- Carries a work table on a belt-driven axis and passes under a fixed drip cover.
- Datum: the rails' seat, z = 0; x along the travel from its middle; y across.
- Two bearing blocks at y = ±30, tops at z = 16, 32 wide and 58.8 long, each with M3 holes at 25 x 25.
- Belt clamp: top at z = 16, M3 holes at x = ±12, y = -2.
- Cover: 120 wide, z = 31 to 33, over the whole travel.
- End blocks: 120 wide, faces at x = ±203. Each has two polyurethane buffers, 10 across and 15 long, at y = ±33, z = 20. They must be met at exactly ±150 of travel.
- Table: underside at z = 35, M4 screws at x = ±37.5, y = ±67, two 3 mm dowels at x = 12.5, y = ±67.
- A position flag hangs below on M3 screws at x = -22 and -12, y = 61.
- Load 100 N, drive force up to 100 N.
- 200 a year.

The cover lies between bearing blocks and table, so the saddle has to reach round it. It becomes a flat web with two risers, milled from one 6061 block of 100 x 144 x 19 in two set-ups. Separate risers would add joints between rails and table.

The web is 8 thick, z = 16 to 24, and stays 7 under the cover. The risers are 10 wide and start at y = ±62, so they pass cover and end blocks with 2 mm to spare. Their tops hold the table's screws and dowels.

The buffers' tips stand at x = ±188. With 150 of travel the web must end at ±38, so it is cut back 12 between the risers. The risers keep the full 100.

If one riser took all 100 N, 21 mm outside the bearing block, the web would see 2,100 / (76 × 8² / 6) = 2.6 MPa. Screw heads are sunk 3.5, half a millimetre below the web's face. Anodising hardens the surface.

CAD program (CadQuery, mm):

```python
"""Y saddle."""

import cadquery as cq


def pm(a, about=0):
    return (about - a, about + a)


def grid(xs, ys):
    """Every combination of the coordinates."""
    return [(x, y) for x in xs for y in ys]


PITCH = {3: 0.5, 4: 0.7, 5: 0.8, 6: 1, 8: 1.25, 10: 1.5, 12: 1.75}
CLEAR = {3: 3.4, 4: 4.5, 5: 5.5, 6: 6.6, 8: 9}
SINK = {3: 6.5, 4: 8, 5: 9.5, 6: 11}
TRAVEL = 300
RAIL_Y = 30
BLOCK_TOP = 16
BLOCK_HOLES = grid(pm(12.5), pm(12.5))
CLAMP_HOLES = grid(pm(12), (-2,))
SADDLE_L, SADDLE_T = 100, 8
SADDLE_TOP = BLOCK_TOP + SADDLE_T
PAD_T = 3
FLAG_HOLES = grid((25, 35), (8,))
Y_SADDLE_W = 144
Y_RISER = 10
Y_END = (TRAVEL + SADDLE_L) / 2 + PAD_T
Y_FLAG = (-47, 53)
Y_BUFFER = (10, 15)
Y_WEB_END, Y_WEB_R = Y_END - TRAVEL / 2 - Y_BUFFER[1], 9  # the saddle's web meets them between its risers
TABLE_Z = 35
TABLE_SCREWS = grid(pm(37.5), pm((Y_SADDLE_W - Y_RISER) / 2))
TABLE_PINS = grid((12.5,), pm((Y_SADDLE_W - Y_RISER) / 2))


def drill(part, d, depth, points, z):
    """Holes from points at height z; a negative depth goes down."""
    holes = cq.Workplane("XY", origin=(0, 0, z)).pushPoints(points).circle(d / 2).extrude(depth)
    return part.cut(holes)


def tap(part, m, depth, points, z):
    """Blind tapped holes, drilled three pitches deeper than the thread."""
    extra = 3 * PITCH[m] if depth > 0 else -3 * PITCH[m]
    part = drill(part, m, depth, points, z)
    return drill(part, m - PITCH[m], depth + extra, points, z)


def counterbore(part, m, sunk, depth, points, z):
    part = drill(part, SINK[m], -sunk, points, z)
    return drill(part, CLEAR[m], -depth, points, z)


def shifted(points, centre):
    return [(centre[0] + p[0], centre[1] + p[1]) for p in points]


saddle = (
    cq.Workplane("XY", origin=(0, 0, BLOCK_TOP))
    .box(SADDLE_L, Y_SADDLE_W, TABLE_Z - BLOCK_TOP, centered=(True, True, False))
    .cut(
        cq.Workplane("XY", origin=(0, 0, SADDLE_TOP))
        .box(SADDLE_L, Y_SADDLE_W - 2 * Y_RISER, TABLE_Z - SADDLE_TOP, centered=(True, True, False))
    )
)

for x in pm(Y_WEB_END + 2 * Y_WEB_R):
    window = (
        cq.Workplane("XY", origin=(x, 0, 0))
        .box(4 * Y_WEB_R, Y_SADDLE_W - 2 * Y_RISER, SADDLE_TOP, centered=(True, True, False))
        .edges("|Z")
        .fillet(Y_WEB_R)
    )
    saddle = saddle.cut(window)

# Screw holes for blocks, belt clamp and flag in a saddle whose underside lies on the blocks.
seats = [p for y in pm(RAIL_Y) for p in shifted(BLOCK_HOLES, (0, y))] + CLAMP_HOLES
saddle = counterbore(saddle, 3, 3.5, SADDLE_T, seats, SADDLE_TOP)
saddle = tap(saddle, 3, 5, shifted(FLAG_HOLES, Y_FLAG), BLOCK_TOP)

saddle = tap(saddle, 4, -10, TABLE_SCREWS, TABLE_Z)
saddle = drill(saddle, 3, -7, TABLE_PINS, TABLE_Z)

result = saddle
```
